A pipette's used tip is pushed off by a part that surrounds the nose above it and moves down 6 mm with up to 25 N; 10,000 are needed a year, and users take it off downward over the nose, by hand, for 20 minutes of steam at 121 °C. From the nose's end, the tip's 16.4 mm rim sits at 13.5 mm, or up to 2 mm higher or lower, and the round nose measures 13.75 mm across at 15 mm, 14.4 at 45, 32 at 83 and 23 at 112, below the handle at 129. The push comes from a thumb-turned wheel, 8.6 mm across, at 119.2 to 123.8 mm, 16 mm in front of the nose's axis, on a 4 mm threaded stud that reaches down to 116.8 mm, has flats 3 mm apart and must not turn; it shifts the part 1.2 mm either way.

Three things shape this sleeve: a rim whose height varies, a 32 mm bulge that it must pass, and a push 16 mm off the axis.

Its lower end is a closed tube with a 14.4 mm bore. That leaves 0.3 mm a side on the nose and overlaps the rim by 1 mm a side. From 15 mm, shifted by 1.2 mm, the end clears the highest rim by 0.7 mm or meets the lowest after 2.3 mm.

From about 36 mm up the back is open, so that the head can tilt past the bulge and the tube's core draw out.

A 4.9 mm window in the head holds the 4.6 mm wheel and leaves it open to the thumb. A flatted bore keeps the stud from turning. The top ends 1.2 mm short of the handle, for the upward setting.

PP, injection moulded with 1.4 mm walls, stands the steam. The nearly solid head may sink.

The model, in FreeCAD:

```python
"""Ejector sleeve. X runs up the nose's axis from the nose's end, Z towards the front."""

import math

import FreeCAD as App
import Part
from FreeCAD import Vector

PLAY = 0.15
CONE_L = 15
ROD_Z = 16
TRIM_X = 119.2
TRIM_L = 4.6
TRIM_D = 8.6
TRIM_THREAD = 4
LINK_FLATS = 3
SLEEVE_WALL, SLEEVE_TOP = 1.4, 127.8
SLEEVE_ROWS = [  # x, centre, radius
    (CONE_L, 0, 8.6), (22, 0, 8.75), (29, 0, 8.9), (36, 0, 9.15), (44, 0.4, 10.1), (52, 1.3, 12.1), (60, 2.5, 14.5), (70, 3.8, 16.4),
    (80, 4.7, 17.1), (90, 5.2, 17), (100, 6.3, 15.5), (110, 8.4, 12.3), (119, 10.6, 9.4), (SLEEVE_TOP, 12, 8.6)]
SLEEVE_EDGE = [(35, -10), (42, -4.5), (50, 1), (60, 6.5), (70, 10.8), (80, 13.6), (92, 15), (104, 14.5), (116, 13.1), (130, 12.3)]


def prism(outline, y0=-80, y1=80):
    """An outline in X and Z, drawn out along Y."""
    points = [Vector(x, y0, z) for x, z in outline]
    return Part.Face(Part.makePolygon(points + points[:1])).extrude(Vector(0, y1 - y0, 0))


def sleeve_form(inset):
    rows = []
    for x, z, r in SLEEVE_ROWS:
        centre, axis = Vector(x, 0, z), Vector(1, 0, 0)
        # the seam runs along the back
        rows.append(Part.Wire([Part.makeCircle(r - inset, centre, axis).rotated(centre, axis, 180)]))
    return Part.makeLoft(rows, True, False, False, 8)


def sleeve_back():
    """What is cut away behind the sleeve's edge."""
    points = [Vector(x, -60, z) for x, z in SLEEVE_EDGE]
    edge = Part.BSplineCurve()
    edge.interpolate(points)
    rest = Part.makePolygon([points[-1], Vector(170, -60, points[-1].z), Vector(170, -60, -60), Vector(points[0].x, -60, -60), points[0]])
    return Part.Face(Part.Wire([edge.toShape(), *rest.Edges])).extrude(Vector(0, 120, 0))


def window(height, taper):
    """The stroke wheel's window, wider towards the front"""
    sections = []
    for z, grow in ((11, 0), (11 + height, height * math.tan(math.radians(taper)))):
        x = TRIM_X + TRIM_L / 2
        dx = (TRIM_L + 2 * PLAY) / 2 + grow
        dy = (TRIM_D + 0.5) / 2 + grow
        sections.append(Part.makePolygon([
            Vector(x - dx, -dy, z), Vector(x + dx, -dy, z), Vector(x + dx, dy, z), Vector(x - dx, dy, z), Vector(x - dx, -dy, z)]))
    return Part.makeLoft(sections, True, True)


def stud_bore(length):
    """Its flats keep the stud from turning"""
    half = LINK_FLATS / 2 + 0.07
    x = TRIM_X - 2.7
    bore = Part.makeCylinder(TRIM_THREAD / 2 + 0.1, length, Vector(x, 0, ROD_Z), Vector(1, 0, 0))
    return bore.common(Part.makeBox(length, 6, 2 * half, Vector(x, -3, ROD_Z - half)))


sleeve = sleeve_form(0)
sleeve = sleeve.cut(sleeve_form(SLEEVE_WALL).cut(prism([(TRIM_X - 2, -10), (140, -10), (140, 30), (TRIM_X - 2.8, 30)])))
sleeve = sleeve.cut(sleeve_back())
sleeve = sleeve.cut(window(12, 0.6))
sleeve = sleeve.cut(stud_bore(15))

result = sleeve
Part.show(result)
```
